- A fixed abutment for a belt tensioner: the end of an M4 jack screw pushes on it while a motor plate is moved away.
- Position: the screw's axis runs 15 mm above a flat aluminium bed, and its end bears at a given upright plane.
- Bed: two M5 threads, 12 mm to each side of the screw and 4.8 mm behind that plane. The bed is 6.35 mm thick.
- Push: up to 750 N, held for years.
- Room: another sliding plate can come within 9.9 mm behind the plane.
- Needed: two per machine, 4,000 a year. Dry indoor air.

A plain block does this job, and bright flat bar already has the flat face that the screw needs. I saw 36 mm lengths of 9.5 × 19 mm S235 and drill two upright 5.5 mm holes, 24 mm apart.

The 9.5 mm thickness fits in front of the sliding plate. The 19 mm height puts 4 mm of steel above the screw's axis.

The push tries to tip the block over its rear edge: 750 N × 15 mm is 11 N m, which asks 2.4 kN of clamping at 4.8 mm. Two M5 screws at 5 kN each give 10 kN, and by friction they hold about 1.5 kN against sliding. Zinc plating keeps the face from rusting under the screw.

CAD program (CadQuery, mm):

```python
"""Tension block. The flat face that a motor plate's jack screw pushes on.

That face lies at x = 4.76, and the bed at z = 0; the origin is midway between the two holes.
"""

import cadquery as cq

CLEAR = {3: 3.4, 4: 4.5, 5: 5.5, 6: 6.6, 10: 11}


def both_sides(points):
    return [(x, side * y) for x, y in points for side in (-1, 1)]


TENSION_BLOCK = (9.525, 36, 19.05)
TENSION_BOLTS = both_sides([(0, 12)])

result = (
    cq.Workplane("XY")
    .box(*TENSION_BLOCK, centered=(True, True, False))
    .faces(">Z")
    .workplane(origin=(0, 0, 0))
    .pushPoints(TENSION_BOLTS)
    .hole(CLEAR[5])
)
```
